- Half the length of one side frame of a driven roller conveyor; two stand end to end.
- Holds 61 roller spindles of 12 mm at 80.5 mm pitch, with half a pitch left at each end. Spindles reach 10 mm past its inner face.
- Datum: the spindles' axis. The rollers' tops are 35 mm above it, and carriers are lifted in and out sideways over this part.
- A steel angle is fixed along the inner face, from 38 to 76 mm below the datum. It rests on stands up to 1,228 mm apart.
- Load: carriers of 1,000 kg, half on each side, on two skids 250 mm long that each press on three rollers. Queued carriers may touch.
- 24 a year.

Each skid puts 2.45 kN on this side, and carriers that touch put two skids next to each other. In the middle of a 1,228 mm span that makes 1.2 kN m. A rectangular tube of 88.9 x 19 mm with a 3.2 mm wall takes it at about 120 MPa, even before the angle helps. A flat bar would do for bending, but the tube also gives the spindles' ends a closed space.

So the 12.2 mm holes go through the inner wall only. The outside stays smooth, with nothing to catch a sleeve or a carrier. Each spindle presses on its hole with about 820 N, or 21 MPa on the thin wall.

The top edge is 19 mm above the spindles, and so 16 below the rollers' tops. The tube is S235, sawn to 4,910 mm, 0.5 short of 61 pitches to leave a gap at the joint. All 61 holes are placed from one end, on a CNC drill or against a long stop bar. A jig stepped from hole to hole would add up its errors: 0.05 mm a step makes 3 mm over the 60 steps, and sets the rollers askew.

The model, in CadQuery:

```python
"""Stringer."""

import cadquery as cq

INCH = 25.4
RAIL_GAP = 0.5
ROLLER_D = 70
ROLLER_PITCH = 80.5
ROLLER_COUNT = 122
SPINDLE_D = 12
CONVEYOR_TOP = 656
ROLLER_Z, SECTION_L = CONVEYOR_TOP - ROLLER_D / 2, ROLLER_PITCH * ROLLER_COUNT / 2  # each side in two stock lengths
STRINGER_W, STRINGER_H, STRINGER_T, STRINGER_TOP = 0.75 * INCH, 3.5 * INCH, 0.125 * INCH, 640


def tube(length, width, height, wall):
    """A rectangular tube along x."""
    outer = cq.Workplane("XY").box(length, width, height).edges("|X").fillet(1.5 * wall)
    inner = cq.Workplane("XY").box(length, width - 2 * wall, height - 2 * wall).edges("|X").fillet(0.5 * wall)
    return outer.cut(inner)


def make_stringer():
    """A side of the conveyor, its inner face on y = 0 and its top on z = 0."""
    stringer = tube(SECTION_L - RAIL_GAP, STRINGER_W, STRINGER_H, STRINGER_T).translate((0, -STRINGER_W / 2, -STRINGER_H / 2))
    holes = (
        cq.Workplane("XZ", origin=(0, 0, ROLLER_Z - STRINGER_TOP))
        .rarray(ROLLER_PITCH, 1, ROLLER_COUNT // 2, 1)
        .circle((SPINDLE_D + 0.2) / 2)
        .extrude(STRINGER_T)
    )
    return stringer.cut(holes)


result = make_stringer()
```
